This bracket stands outside the right shoe of an exoskeleton and hangs the shoe on the ankle pin. Datum: the ankle axis, 90 mm above the ground, in the leg's middle plane.

- Pin: 12 mm. Two flanged bushes, 14 mm outside, reach 6 mm in from each side. Their 1 mm flanges run between faces 9 mm outward and 6 mm inward.
- Two 5 mm stop pins, 13.5 mm ahead of and behind the axis, reach in to 2 mm outward. They limit the foot to 20° up and 40° down.
- Sole plate: an upright steel flange whose outer face lies 4 mm inward, with M5 holes 60 mm below the axis, 26 mm behind and 6 and 38 mm ahead.
- Sensor plug: 13 mm across, standing upright on an M4 stud 52 mm down, 5 mm behind and 2.6 mm outward. It is 25 mm tall.
- The yoke above begins 26 mm over the axis. Outside the bracket, its 38 mm wide plate comes down to 11 mm below the axis, from 9 to 18 mm outward.
- Load: 27 N m of sideways roll.
- Light rain, in view. 100 a year.

Eye, neck and foot lie in one plane, so I mill the bracket from 6061, 12 mm thick, and powder coat it, with the eye's bore and bush seats, the sole plate's seat, the slots and the threads masked. At 100 a year that needs no casting pattern.

The bushes' flanges leave 13 mm between their running faces. A 22 mm boss on the inner side adds the missing millimetre at the eye, so the bushes end 1 mm apart and both seat on their flanges. Two arc slots, 5.5 mm wide and 6.6 mm deep, take the stop pins with 0.6 mm left under them.

The neck starts 6 mm ahead of the axis, because the plug stands behind it. It is at least 19 mm wide, with a shallow groove in its outer face. Taken at the groove's 10.5 mm depth throughout, roll gives 27,000/(19 × 10.5²/6) = 77 MPa, well within 6061.

The sole's three M5 threads are blind, so the outer face stays whole. The plug's M4 thread is tapped from below through a clearance hole.

The part in CadQuery (millimetres):

```python
"""Right shoe bracket. From the datum, x (d) runs down, y (f) forward and z outward."""

from math import atan2, cos, degrees, hypot, radians, sin
import cadquery as cq

TOE_UP, TOE_DOWN = 20, 40
BAR_Z0 = -8
BAR_Z1 = 6
BAR_MID = (BAR_Z0 + BAR_Z1) / 2
BRACKET_IN, BRACKET_FACE = -4, 8  # the shoe bracket's faces, from the leg's middle plane
BUSH_OD = 14
BUSH_BOSS_D, BUSH_BOSS_Z = 22, BRACKET_IN - 1  # a boss on the bracket's inner face keeps the bushes' ends apart, so that both seat on their flanges
YOKE_TOP = 17
ANKLE_STOP_R, ANKLE_STOP_D, ANKLE_STOP_L = 13.5, 5, 16
BRACKET = [(-19, -17, 16), (11, -17, 16), (31, 10, 2), (25, 16, 4), (28, 28, 8), (56, 50, 20), (74, 77, 7), (67, 84, 4),
           (-38, 84, 8), (-42, 52, 6), (6, 52, 3.5), (6, 16, 3.5), (-19, 16, 14)]  # f, d, radius
STIRRUP_BOLTS, STIRRUP_BOLT_D, PLUG_F, PLUG_Z, SHELF_D = (-26, 6, 38), 60, -5, 2.6, 52
CLEAR = {3: 3.4, 4: 4.5, 5: 5.5, 6: 6.6}
TAP_DRILL = {3: 2.5, 4: 3.3, 5: 4.2, 6: 5.0, 8: 6.8}


def boss(d, z0, z1, spots=((0, 0),), plane="XY"):
    return cq.Workplane(plane).workplane(offset=z0).pushPoints(spots).circle(d / 2).extrude(z1 - z0)


def blind_thread(d, face, depth, drilled, spots, plane="XY"):
    """A tapped hole from the face; depth and drilled are signed."""
    return boss(d, face, face + depth, spots, plane).union(boss(TAP_DRILL[d], face, face + drilled, spots, plane))


def rounded(corners):
    """A polygon of (x, y, radius) corners."""
    outline = cq.Face.makeFromWires(cq.Wire.makePolygon([cq.Vector(x, y, 0) for x, y, _ in corners], close=True))
    for x, y, r in corners:
        corner = min(outline.Vertices(), key=lambda v: (v.Center() - cq.Vector(x, y, 0)).Length)
        outline = outline.fillet2D(r, [corner])
    return outline


STOP_SLOT_W, STOP_SLOT_Z = ANKLE_STOP_D + 0.5, YOKE_TOP - ANKLE_STOP_L - BAR_MID - 0.6


def stop_slots():
    """The two arcs in which the yoke's pins run, in the bracket's x (down) and y (forward)."""
    spare = degrees((STOP_SLOT_W - ANKLE_STOP_D) / 2 / ANKLE_STOP_R)
    a, b = radians(90 - TOE_UP + spare), radians(90 + TOE_DOWN - spare)
    mid, w = (a + b) / 2, STOP_SLOT_W / 2

    def at(angle, out=0, along=0):
        r = ANKLE_STOP_R + out
        return r * cos(angle) - along * sin(angle), r * sin(angle) + along * cos(angle)

    slot = (
        cq.Workplane("XY", origin=(0, 0, STOP_SLOT_Z))
        .moveTo(*at(a, w))
        .threePointArc(at(mid, w), at(b, w))
        .threePointArc(at(b, along=w), at(b, -w))
        .threePointArc(at(mid, -w), at(a, -w))
        .threePointArc(at(a, along=-w), at(a, w))
        .close()
        .extrude(BRACKET_FACE - STOP_SLOT_Z)
    )
    return slot.union(slot.rotate((0, 0, 0), (0, 0, 1), 180))


BRACKET_FOOT, PLUG_THREAD = max(d for _, d, _ in BRACKET), 7
BRACKET_EDGE, STIRRUP_THREAD, STIRRUP_DRILLED = 1.5, 8.3, 9.6
FLUTE, FLUTE_W, FLUTE_DEPTH = [(16, 12), (34, 17)], 4, 1.5  # d, f: the short groove in the neck's outer face


def make_right_shoe_bracket():
    outline = rounded([(d, f, r) for f, d, r in BRACKET])
    plate = cq.Solid.extrudeLinear(outline, cq.Vector(0, 0, BRACKET_FACE - BRACKET_IN))
    part = (
        cq.Workplane(obj=plate)
        .translate((0, 0, BRACKET_IN))
        .faces(">Z")
        .edges()
        .chamfer(BRACKET_EDGE)
    )

    (x0, y0), (x1, y1) = FLUTE
    flute = (
        cq.Workplane("XY", origin=(0, 0, BRACKET_FACE))
        .center((x0 + x1) / 2, (y0 + y1) / 2)
        .slot2D(hypot(x1 - x0, y1 - y0) + FLUTE_W, FLUTE_W, degrees(atan2(y1 - y0, x1 - x0)))
        .extrude(-FLUTE_DEPTH)
    )
    return (
        part.cut(flute)
        .union(boss(BUSH_BOSS_D, BUSH_BOSS_Z, BRACKET_IN))
        .cut(boss(BUSH_OD, BUSH_BOSS_Z, BRACKET_FACE))
        .cut(stop_slots())
        .cut(blind_thread(5, BRACKET_IN, STIRRUP_THREAD, STIRRUP_DRILLED, [(STIRRUP_BOLT_D, f) for f in STIRRUP_BOLTS]))
        .cut(boss(4, SHELF_D, SHELF_D + PLUG_THREAD, [(PLUG_F, PLUG_Z)], "YZ"))
        .cut(boss(CLEAR[4], SHELF_D + PLUG_THREAD, BRACKET_FOOT, [(PLUG_F, PLUG_Z)], "YZ"))  # the tap's way from below
    )


result = make_right_shoe_bracket()
```
